Six steel lugs on a climbing hook's insert need something to lock into, in steps of 45 degrees or finer, against 15 N m about the forearm. Measured from the plate on which this part sits, the lugs are 2.8 mm wide and 24.6 mm across, with 30 degree points that start at 0.2 mm and straight flanks from 1 mm up; to turn, they rise 4.7 mm, a push should bring them into the nearest place, and a 21.92 mm journal must pass through when the hook comes off. Four M2.5 countersunk screws at (12.4, ±14.9) and (-14.8, ±10.8) hold it down, 4.5 mm seats in the plate at (12.4, -14.9) and (-14.8, 10.8) can locate it, and a cap leaves 3.1 mm of height, a 25.6 mm opening above, and three 5.5 mm bosses on a 17 mm radius at 0, 120 and 240 degrees. Under this part a steel latch slides in the plate and holds the hook: when a 100 kg climber hangs, it presses up on this part with 1 kN, near the rear screws, and its loop, 1 mm proud of the plate, comes in to x = 15.8 mm. We make 150 a year, for use in grit without regular greasing.

Steel lugs slide into this part after every turn, so it is hard phosphor bronze of at least 400 MPa yield, milled from stock.

Twelve notches give 30 degree steps, and six lugs fit at each of them. The notches are 3 mm wide, 0.2 mm more than a lug. Their crowns rise to 4.7 mm and are sloped at 30 degrees like the lugs, so a push slides the hook into place; lifted, the lugs pass 0.2 mm above. The straight flanks overlap by about 2.6 mm in height and 1.25 mm in radius. At 15 N m each lug presses with 15 / (6 × 0.0117) = 214 N, or 66 MPa.

The latch's 1 kN falls mostly on the two rear screws, at most 500 N each; an M2.5 screw of class A4-80 yields at 600 × 3.39 = 2030 N. Spread over the 21.6 mm between them, it bends the ring with 1000 × 21.6 / 8 = 2700 N mm. The 5.1 × 3 mm behind the notches then sees 2700 / 7.65 = 353 MPa, under the bronze's 400 MPa but with little to spare, so the ring must not get thinner or softer. In a jerk the cap, 0.1 mm above, backs it up. The ring's front edge, at x = 12.4 + 3.2 = 15.6 mm, stays 0.2 mm clear of the latch's loop.

The bore is 22.1 mm, to let the journal out. Notches start at 15 degrees, so none points at a cap boss, where the ring is narrowest. Two hollow pilots, 4.45 mm across and 2 mm long, centre the 3 mm ring and pass on its torque, with the screws running through them.

The model, in CadQuery:

```python
"""Index ring."""

from math import hypot, radians, tan
import cadquery as cq

BREAK = 0.3  # lead-in of the pilots
CAP_PLAY = 0.2
CAP_BOSS_D = 5.5  # the cap's bosses, for which the ring has bays
FACE_SCREW_R = 17
FACE_SCREW_ANGLES = (0, 120, 240)
TRACK_R = 1.6
RING_HOLE_D = 2.7
RING_HEAD_D = 5.6
FRONT_RING_SCREW, REAR_RING_SCREW = (12.4, 14.9), (-14.8, 10.8)  # two of each, at y and -y, hold the ring down on its plate
INDEX_BORE, INDEX_T, INDEX_EAR_R, CROWN_H = 22.1, 3, 3.2, 4.7
NOTCHES, NOTCH_W, NOTCH_END, NOTCH_R, NOTCH_FLANK = 12, 3, 12.9, 0.8, 3.7
LUG_D = 24.6
GABLE = 30  # slope of the points, well over the 11 degrees at which steel would stick on bronze
PILOT_D, PILOT_PLAY, PILOT_L = 4.5, 0.05, 2  # two hollow pilots centre the ring on the body plate and pass on its torque
NOTCH_TURN = 180 / NOTCHES


def mirrored(half):
    return [*half, *[(x, -y) for x, y in reversed(half)]]


RING_SCREWS = [(x, s * y) for x, y in (FRONT_RING_SCREW, REAR_RING_SCREW) for s in (-1, 1)]
PILOTS = [RING_SCREWS[0], RING_SCREWS[-1]]


def index_plate():
    """A plate round the four ring screws, with a bay for each boss of the cap."""
    plate = (
        cq.Workplane("XY")
        .polyline(mirrored([FRONT_RING_SCREW, REAR_RING_SCREW]))
        .close()
        .offset2D(INDEX_EAR_R)
        .extrude(INDEX_T)
    )
    bays = (
        cq.Workplane("XY")
        .polarArray(FACE_SCREW_R, FACE_SCREW_ANGLES[0], 360, len(FACE_SCREW_ANGLES))
        .circle(CAP_BOSS_D / 2 + CAP_PLAY)
        .extrude(INDEX_T)
    )
    # the mouths of the bays lie nearer the axis than the ears
    return (
        plate.cut(bays)
        .edges("|Z")
        .filter(lambda e: hypot(e.Center().x, e.Center().y) < FACE_SCREW_R + CAP_BOSS_D / 2)
        .fillet(TRACK_R)
    )


half, run = NOTCH_W / 2, (CROWN_H - NOTCH_FLANK) / tan(radians(GABLE))

lug = cq.Workplane("XY").circle(LUG_D / 2).extrude(CROWN_H)
pilots = cq.Workplane("XY").pushPoints(PILOTS).circle((PILOT_D - PILOT_PLAY) / 2).extrude(-PILOT_L)
ring = (
    index_plate()
    .union(lug)
    .union(pilots)
    .faces("<Z")
    .edges()
    .chamfer(BREAK)
    .copyWorkplane(cq.Workplane("XY", origin=(0, 0, CROWN_H)))
    .hole(INDEX_BORE)
)

notch = (
    cq.Workplane("XY")
    .box(2 * NOTCH_W, NOTCH_W, INDEX_T, centered=(True, True, False))
    .edges("|Z")
    .fillet(NOTCH_R)
    .translate((NOTCH_END - NOTCH_W, 0, 0))
)
for k in range(NOTCHES):
    ring = ring.cut(notch.rotate((0, 0, 0), (0, 0, 1), NOTCH_TURN + k * 360 / NOTCHES))

gap = (
    cq.Workplane("XZ")
    .polyline([
        (half, INDEX_T),
        (half, NOTCH_FLANK),
        (half + run, CROWN_H),
        (-half - run, CROWN_H),
        (-half, NOTCH_FLANK),
        (-half, INDEX_T),
    ])
    .close()
    .extrude(LUG_D, both=True)
)
for k in range(NOTCHES // 2):
    ring = ring.cut(gap.rotate((0, 0, 0), (0, 0, 1), NOTCH_TURN + k * 360 / NOTCHES))

result = (
    ring.copyWorkplane(cq.Workplane("XY", origin=(0, 0, INDEX_T)))
    .pushPoints(RING_SCREWS)
    .cskHole(RING_HOLE_D, RING_HEAD_D, 90)
)
```
